A torch cable leaves the feeder on a robot's arm and is held some way ahead of it by a clamp. This part links the clamp to an upright post, and its direction is set by hand at assembly. Datum: the post's axis and its shoulder.

- Post: an 18 mm shoulder with a 12 mm pin above it, 18 mm long.
- Clamp: a flat plate 15 mm thick, upright, its rear face 90 mm ahead of the axis. Its three M5 screws stand 9 mm above the shoulder, at 12, 33 and 54 mm to the right.
- The cable pulls sideways at the clamp with up to 50 N.
- The part must turn freely on the pin until it is locked, then stay put.
- Spatter and dust.
- Quantity: 300 a year.

The pin is 18 mm long and the clamp's screws stand at half that height, so a plain block 18 mm thick suits both. I mill it from 6061-T6 flat bar, 106 by 72 mm, and leave it bare. It needs no shape beyond its holes and 2 mm corners.

A reamed 12 mm hole takes the pin over its whole length, so the block sits square on the shoulder. Three M5 threads, 12 mm deep, enter the front face, and the last of them keeps 5.5 mm of metal to the block's side.

For locking, an M6 screw comes in from the rear and presses on the pin. The cable's 50 N acts about 98 mm from the axis and makes 4.9 N m. A screw force of 5 kN with a friction of 0.15 on both sides of the pin holds 2 × 0.15 × 5,000 × 0.006 = 9 N m. Loosening that one screw frees the direction again.

The model, in build123d:

```python
"""Clamp base. The origin lies on the post's axis, 80 mm below its shoulder; x points ahead, y to the left and z up."""

from typing import NamedTuple
from build123d import *

class Flat(NamedTuple):
    """A faced pad, w by h with corners r; a spigot of that diameter is left standing."""
    face: Plane
    w: float
    h: float
    r: float
    spigot: float = 0


class Bore(NamedTuple):
    """Steps (diameter, depth from the face, True for a fit), the widest first. A fit has a lead-in."""
    face: Plane
    steps: list


class Pocket(NamedTuple):
    face: Plane
    w: float
    h: float
    r: float
    depth: float


class Groove(NamedTuple):
    """An O-ring's groove in a face: its centre line is a circle, a slot with that much between its centres, or a square with those corners."""
    face: Plane
    d: float
    straight: float = 0
    corner: float = 0


class Holes(NamedTuple):
    """kind: drilled, reamed, tapped (blind) or tapped through. seat: a counterbore (diameter, height) above the face."""
    face: Plane
    spots: list
    d: float
    depth: float
    kind: str = "drilled"
    seat: tuple = ()
    pitch: float = 0  # of a fine thread


CENTRE = [(0, 0)]
WAYS = {"+X": (1, 0, 0), "-X": (-1, 0, 0), "+Y": (0, 1, 0), "-Y": (0, -1, 0), "+Z": (0, 0, 1), "-Z": (0, 0, -1)}


def facing(way, x=0, y=0, z=0):
    return Plane((x, y, z), x_dir=WAYS["+Y" if "X" in way else "+X"], z_dir=WAYS[way])


STOCK = 3
LEAD_IN = 0.5
PITCH = {3: 0.5, 4: 0.7, 5: 0.8, 6: 1, 8: 1.25, 10: 1.5, 12: 1.75, 16: 2, 20: 2.5, 24: 3}
GROOVE_W = 2.5
GROOVE_H = 1.6
BLOCK_CORNER = 2
POST_PIN = 12
CLAMP_BASE = ((-16, 90), (-62, 10), (80, 98))
CLAMP_FACE = facing("+X", CLAMP_BASE[0][1])
CLAMP_SCREWS = [(-54 + 21 * k, sum(CLAMP_BASE[2]) / 2) for k in range(3)]
CLAMP_BASE_CUTS = {
    "post": Holes(facing("+Z", z=CLAMP_BASE[2][1]), CENTRE, POST_PIN, 18, "reamed"),
    "clamp screws": Holes(CLAMP_FACE, CLAMP_SCREWS, 5, 12, "tapped"),
    "post screw": Holes(facing("-X", CLAMP_BASE[0][0], z=CLAMP_SCREWS[0][1]), CENTRE, 6, 11, "tapped through"),
}


def outline(points, on=Plane.XY):
    """A closed outline through points (x, y) or (x, y, corner radius)."""
    with BuildSketch(on, mode=Mode.PRIVATE) as sketch:
        Polygon(*[p[:2] for p in points], align=None)
        for x, y, radius in (p for p in points if len(p) == 3):
            fillet(sketch.vertices().sort_by_distance((x, y, 0))[0], radius)
    return sketch.sketch


def rounded(w, h, r, on=Plane.XY):
    """A rectangle with round corners; a slot or circle where they meet."""
    with BuildSketch(on, mode=Mode.PRIVATE) as sketch:
        if 2 * r >= max(w, h):
            Circle(r)
        elif 2 * r >= min(w, h):
            SlotOverall(max(w, h), min(w, h), rotation=0 if w > h else 90)
        else:
            RectangleRounded(w, h, r)
    return sketch.sketch


def turned(profile, on=Plane.XY, mode=Mode.ADD):
    """Revolves a profile of (radius, height) about the z axis of a plane."""
    return revolve(outline(profile, Plane(on.origin, on.x_dir, -on.y_dir)), Axis(on.origin, on.z_dir), mode=mode)


def rods(d, start, end, on=Plane.XY, spots=CENTRE, mode=Mode.ADD):
    """Cylinders along the z axis of a plane."""
    with BuildSketch(on.offset(start), mode=Mode.PRIVATE) as sketch:
        with Locations(*spots):
            Circle(d / 2)
    extrude(sketch.sketch, end - start, dir=on.z_dir, mode=mode)


def bored(d, start, end, on=Plane.XY, spots=CENTRE):
    rods(d, start, end, on, spots, Mode.SUBTRACT)


def block(xs, ys, zs, mode=Mode.ADD):
    with Locations((xs[0], ys[0], zs[0])):
        Box(xs[1] - xs[0], ys[1] - ys[0], zs[1] - zs[0], align=Align.MIN, mode=mode)


def drill_depth(holes):
    """How far the drill's full diameter goes."""
    return holes.depth + {"tapped": 3 * PITCH.get(holes.d, 0), "reamed": 1}.get(holes.kind, 0)


def groove_outline(groove, wider=0):
    d = groove.d + wider
    return rounded(d, d + groove.straight, (groove.corner or groove.d / 2) + wider / 2, groove.face)


def machine(cuts):
    """Cuts the machined features into the part that is being built."""
    for cut in cuts.values():
        if isinstance(cut, Flat) and cut.spigot:
            r = cut.spigot / 2
            turned([(r, 0), (cut.r + 1, 0), (cut.r + 1, STOCK + 1), (r - LEAD_IN - 1, STOCK + 1), (r, STOCK - LEAD_IN)], cut.face, Mode.SUBTRACT)
        elif isinstance(cut, Flat):
            extrude(rounded(cut.w + 2, cut.h + 2, cut.r + 1, cut.face), STOCK + 1, dir=cut.face.z_dir, mode=Mode.SUBTRACT)
        elif isinstance(cut, Pocket):
            extrude(rounded(cut.w, cut.h, cut.r, cut.face), cut.depth, dir=-cut.face.z_dir, mode=Mode.SUBTRACT)
        elif isinstance(cut, Groove):
            extrude(groove_outline(cut, GROOVE_W) - groove_outline(cut, -GROOVE_W), GROOVE_H, dir=-cut.face.z_dir, mode=Mode.SUBTRACT)
        elif isinstance(cut, Bore):
            profile, top = [(0, 0)], 0
            for d, depth, fit in cut.steps:
                profile += [(d / 2 + LEAD_IN, -top), (d / 2, -top - LEAD_IN)] if fit else [(d / 2, -top)]
                profile, top = profile + [(d / 2, -depth)], depth
            turned(profile + [(0, -top)], cut.face, Mode.SUBTRACT)
        else:
            if cut.seat:
                bored(cut.seat[0], 0, cut.seat[1], cut.face, cut.spots)
            bored(cut.d, -cut.depth, 0, cut.face, cut.spots)
            if cut.kind == "tapped":
                bored(cut.d - PITCH[cut.d], -drill_depth(cut), 0, cut.face, cut.spots)
            if cut.kind == "reamed":
                bored(cut.d - 0.2, -drill_depth(cut), 0, cut.face, cut.spots)


box = CLAMP_BASE
cuts = CLAMP_BASE_CUTS

with BuildPart() as part:
    block(*box)
    fillet(part.edges().filter_by(Axis.Z), BLOCK_CORNER)
    machine(cuts)

result = part.part
```
